Short hydraulic rams tilt the forks of a truck. Every ram end is a steel eye between two lugs, and this part joins them.

- Eye: 30 mm wide, 20 mm bore.
- Lugs: 15 mm thick each, 20 mm bore, 31 mm apart, so 61 mm over their outer faces.
- Force on the eye: up to 35 kN when the ram pushes, 24 kN when it pulls.
- The eye swings by a few degrees each time the forks tilt.
- It goes in from one side only, and must come out again when a ram is changed.
- It must not work its way out.

We need 400 a year.

Shear is no problem: 35 kN over two sections of 20 mm diameter is 56 MPa. Bending decides. Half the force acts at about 15.5 mm, which gives 0.27 kN m and some 350 MPa. Mild steel would yield, so the pin is 42CrMo4, turned and hardened. Its shank is then ground, since the eye rubs on it.

The shank is 19.94 mm, which slides into the bores with little play. A head of 28 x 5 mm stops it on one side. On the other a standard circlip sits in a groove 19 mm in diameter and 1.3 mm wide. The groove begins 61.3 mm from the head, so the clip goes on without force. It lies outside the lugs, where the pin no longer bends.

Almost 5 mm of metal stays behind the groove to back the clip. A chamfered end helps to find the three bores.

The part in CadQuery (millimetres):

```python
"""Tilt pin."""

import cadquery as cq

LUG_T, PIN_PLAY = 15, 0.06
EYE_W = 30
TILT_PIN_D = 20

LUG_OFF = (EYE_W + 1 + LUG_T) / 2  # from an eye's middle to each lug's
EYE_GRIP = 2 * LUG_OFF + LUG_T


def turned(*profile):
    """A body of revolution about z from its (diameter, z) corners."""
    return (
        cq.Workplane("XZ")
        .polyline([(d / 2, z) for d, z in profile])
        .close()
        .revolve(360, (0, 0, 0), (0, 1, 0))
    )


def headed_pin(d, grip, groove, clip, stock):
    """A pin whose head bears at z = 0, with a DIN 471 groove behind its grip; stock is left on the shank for grinding."""
    g, shank = -grip - 0.3, d - PIN_PLAY + 2 * stock
    return turned(
        (0, 5), (d + 6, 5), (d + 8, 4), (d + 8, 0), (shank, 0),
        (shank, g), (groove, g), (groove, g - clip - 0.1), (shank, g - clip - 0.1),
        (shank, g - 5 + stock), (d - 2, g - 6), (0, g - 6),
    )


def make_tilt_pin(stock=0):
    return headed_pin(TILT_PIN_D, EYE_GRIP, 19, 1.2, stock)


result = make_tilt_pin()
```
